Four wires, each 1.6 mm over the insulation, leave a potted coil through a slot in a steel body. The slot is 8 mm wide and 8 mm deep from the body's open face. It runs outward from the coil's groove, at radius 21.5 mm, to the rim at 28.5 mm.

Something must close that slot while resin is poured to 0.4 mm below the open face, and stay there for good. Three solder joints lie just inside and may not touch each other or the steel: two join a wire to an end of the winding, and the third joins the other two wires together. The wires are threaded before soldering. Expect 100 °C, and a need of 30,000 a year.

It has to seal against steel and wire without glue, so it is rubber: EPDM, pressed in a mould.

The block is 8.2 mm wide for the 8 mm slot, a squeeze of 0.1 mm on each side. At 7.6 mm high it ends level with the resin. It is 8.5 mm long and stands 1.5 mm out of the rim.

Four 1.5 mm holes on a 3.4 mm square grip the 1.6 mm wires. Towards the coil they open into pockets 2.6 mm wide and 5.5 mm deep, where the joints are drawn back after soldering. Two pockets are round, for the winding's ends. The third is a slot across two holes, for the joint between two wires. Resin fills them, and 0.8 mm of rubber keeps them apart. The remaining 3 mm of each hole seals on the wire.

Holes and pockets share one direction, so the core's pins form them all.

CAD program (CadQuery, mm):

```python
"""Grommet. z = 0 is its end at the coil's groove, Z points out along the slot, and +Y points to the body's open face."""

import cadquery as cq

LEAD_W, LEAD_DEPTH = 8, 8  # the steel body's slot, open at the body's open face, so that the coil goes in with its leads on
GROMMET_L, GROMMET_SQUEEZE, GROMMET_PITCH, GROMMET_BORE = 8.5, 0.1, 3.4, 1.5
SPLICE_D, SPLICE_L = 2.6, 5.5  # the joints' pockets, which fill with resin
POTTING_BELOW = 0.4
GROMMET_H = LEAD_DEPTH - POTTING_BELOW


def splice_pockets():
    """One for each end of the winding, and a long one for the joint between the other two wires."""
    return (
        cq.Workplane("XY")
        .pushPoints([(-GROMMET_PITCH / 2, k * GROMMET_PITCH / 2) for k in (-1, 1)])
        .circle(SPLICE_D / 2)
        .pushPoints([(GROMMET_PITCH / 2, 0)])
        .slot2D(GROMMET_PITCH + SPLICE_D, SPLICE_D, 90)
        .extrude(SPLICE_L)
    )


pockets = splice_pockets()
grommet = (
    cq.Workplane("XY")
    .box(LEAD_W + 2 * GROMMET_SQUEEZE, GROMMET_H, GROMMET_L, centered=(True, True, False))
    .cut(pockets)
    .faces(">Z")
    .workplane(origin=(0, 0, 0))
    .rarray(GROMMET_PITCH, GROMMET_PITCH, 2, 2)
    .hole(GROMMET_BORE)
)

result = grommet
```
